The rear skin of a mobile robot's base. A technician pulls it off by hand to reach the battery, and trolleys bump into it. Origin on the ground midway between the drive wheels, y rearward, z up, mm.

- Chassis behind: up to y 309 within x ±120, and up to y 275 out to x ±185.
- Four magnet blocks, 20 square, stand on the chassis at x ±105, z 92 and 314, and are bonded to the cover.
- Side covers end on an arc of radius 470, which reaches y 231 at z 196. Leave an even seam, flush.
- Above z 338 a separate strip continues the same shape up to the deck.
- Four distance sensors, 18 across, face the rear at x ±134 and ±166, z 158, their fronts at y 294. Each needs 20 degrees free all round.
- Lower edge at least 45 above the ground.
- 300 a year.

It is a large, shallow shell that gets bumped, at 300 a year. An injection mould would cost too much for that, so it is thermoformed from 3 mm ABS, trimmed on a router and painted. The strip above has the same shape, so both can come off one tool.

The middle is a round of radius 343 about the origin. At x 105 its inside lies at y 323, well clear of the chassis. Being curved, it gives under a bump and springs back. Flat cheeks lead to short lips, turned forward on 14 mm radii, which stiffen the ends and meet the side covers with a 1.5 mm seam.

Each pair of sensors looks out through one slot, 40 high, with its round ends centred on the two sensors. The inner sensors sit deepest. Towards the middle the rims of separate holes, 24 across, would lie 26.6 ahead of them, which leaves atan((12 - 9) / 26.6) = 6 degrees from the edge of a sensor's face, not the 20 that it needs. The slot's rim lies at most 29.5 ahead of them, which leaves atan((20 - 9) / 29.5) = 20.4 degrees. The lower edge is at z 50.

CAD program (FreeCAD, mm):

```python
"""Door cover."""

import math
import FreeCAD as App
import Part
from FreeCAD import Vector

DECK_Z = 383
CLEARANCE = 50
SKIN_T, SEAM = 3, 1.5
SIDE_R = 1800
SIDE_PEAK = 248.8
DISC_Z = 203
EDGE_Y, EDGE_Z, EDGE_R = 231, 196, 470  # the arc in which a side cover ends, front and rear
BAND_Z = 338  # seam between the rear band and the door cover
PLAN_BACK = 140  # the end covers' plans close here
REAR_ROWS = ((CLEARANCE, 343, 198), (213, 343, 206), (376, 343, 187))
CREASE_R, LIP_R, LIP = 70, 14, 12
SONAR_XS = (134, 166)
SONAR_Z = 158
SONAR_SLOT = 40  # height of the slot before each pair of sensors
SIDES = (1, -1)  # left, right


def arc(start, middle, end):
    return Part.Arc(start, middle, end).toShape()


def line(start, end):
    return Part.LineSegment(start, end).toShape()


def edge_y(z):
    """Where a side cover ends, at height z."""
    return EDGE_Y - EDGE_R + math.sqrt(EDGE_R ** 2 - (z - EDGE_Z) ** 2)


def side_x(y, z):
    """The side's surface."""
    return SIDE_PEAK - SIDE_R + math.sqrt(SIDE_R ** 2 - y ** 2 - (z - DISC_Z) ** 2)


def inside(corner, n1, n2, depth):
    """The point at the same depth behind both lines that meet in a corner; n1 and n2 are their inward normals."""
    return corner + (n1 + n2) * (depth / (1 + n1.dot(n2)))


def plan(z, radius, crease, inset=0):
    """The outline of the rear end at height z: a round middle, a flat cheek and a lip in line with each side."""
    lip = edge_y(z) + LIP
    cheek = Vector(crease, math.sqrt(radius ** 2 - crease ** 2), 0)
    corner = Vector(side_x(lip, z), lip, 0)
    back = Vector(corner.x + 0.12 * (lip - PLAN_BACK), PLAN_BACK, 0)
    along = (corner - cheek).normalize()
    down = (back - corner).normalize()
    n_cheek = Vector(along.y, -along.x, 0)
    n_side = Vector(down.y, -down.x, 0)

    # the crease's rounding touches the round middle and the cheek
    base = cheek + n_cheek * CREASE_R
    b = base.dot(along)
    c = base.dot(base) - (radius - CREASE_R) ** 2
    center = base + along * (-b - math.sqrt(b ** 2 - c))
    out = Vector(center).normalize()
    r = CREASE_R - inset
    crease_points = [center + out * r, center + (out - n_cheek).normalize() * r, center - n_cheek * r]

    # the lip's rounding touches the cheek and the side
    center = inside(corner, n_cheek, n_side, LIP_R)
    r = LIP_R - inset
    lip_points = [center - n_cheek * r, center - (n_cheek + n_side).normalize() * r, center - n_side * r]

    end = inside(back, n_side, Vector(0, 1, 0), inset)
    half = crease_points + lip_points + [end]
    a, ab, b, c, cd, d, e = half
    a2, ab2, b2, c2, cd2, d2, e2 = [Vector(-p.x, p.y, 0) for p in half]
    wire = Part.Wire([
        arc(a2, Vector(0, radius - inset, 0), a),
        arc(a, ab, b),
        line(b, c),
        arc(c, cd, d),
        line(d, e),
        line(e, e2),
        line(e2, d2),
        arc(d2, cd2, c2),
        line(c2, b2),
        arc(b2, ab2, a2),
    ])
    return wire.translated(Vector(0, 0, z))


def end_body(rows, wall):
    """The solid of an end cover, or with wall the room inside it."""
    return Part.makeLoft([plan(z, r, c, wall) for z, r, c in rows], True, False, False, 8)


def between_edges(grow):
    """The space before the rear end arc."""
    z0, z1 = CLEARANCE - 20, DECK_Z + 20
    low, middle, high = [Vector(-300, edge_y(z) + grow, z) for z in (z0, EDGE_Z, z1)]
    front_low, front_high = Vector(-300, 0, z0), Vector(-300, 0, z1)
    wire = Part.Wire([
        arc(low, middle, high),
        line(high, front_high),
        line(front_high, front_low),
        line(front_low, low),
    ])
    return Part.Face(wire).extrude(Vector(600, 0, 0))


def end_cover(rows, z0, z1, seam):
    """The shell of an end cover between two heights, trimmed to the side covers' arcs."""
    shell = end_body(rows, 0).cut(end_body(rows, SKIN_T))
    shell = shell.cut(between_edges(seam))
    return shell.common(Part.makeBox(600, 800, z1 - z0, Vector(-300, -400, z0)))


def sonar_slot(side):
    """The slot before a pair of sensors, its round ends centred on them; it leaves 20 degrees free from the edge of a sensor's face."""
    r = SONAR_SLOT / 2
    x0, x1 = sorted(side * x for x in SONAR_XS)
    z0, z1 = SONAR_Z - r, SONAR_Z + r
    y = 260
    wire = Part.Wire([
        line(Vector(x0, y, z0), Vector(x1, y, z0)),
        arc(Vector(x1, y, z0), Vector(x1 + r, y, SONAR_Z), Vector(x1, y, z1)),
        line(Vector(x1, y, z1), Vector(x0, y, z1)),
        arc(Vector(x0, y, z1), Vector(x0 - r, y, SONAR_Z), Vector(x0, y, z0)),
    ])
    return Part.Face(wire).extrude(Vector(0, 100, 0))


def make_door_cover():
    cover = end_cover(REAR_ROWS, CLEARANCE, BAND_Z - SEAM / 2, SEAM)
    for side in SIDES:
        cover = cover.cut(sonar_slot(side))
    return cover


result = make_door_cover()
Part.show(result)
```
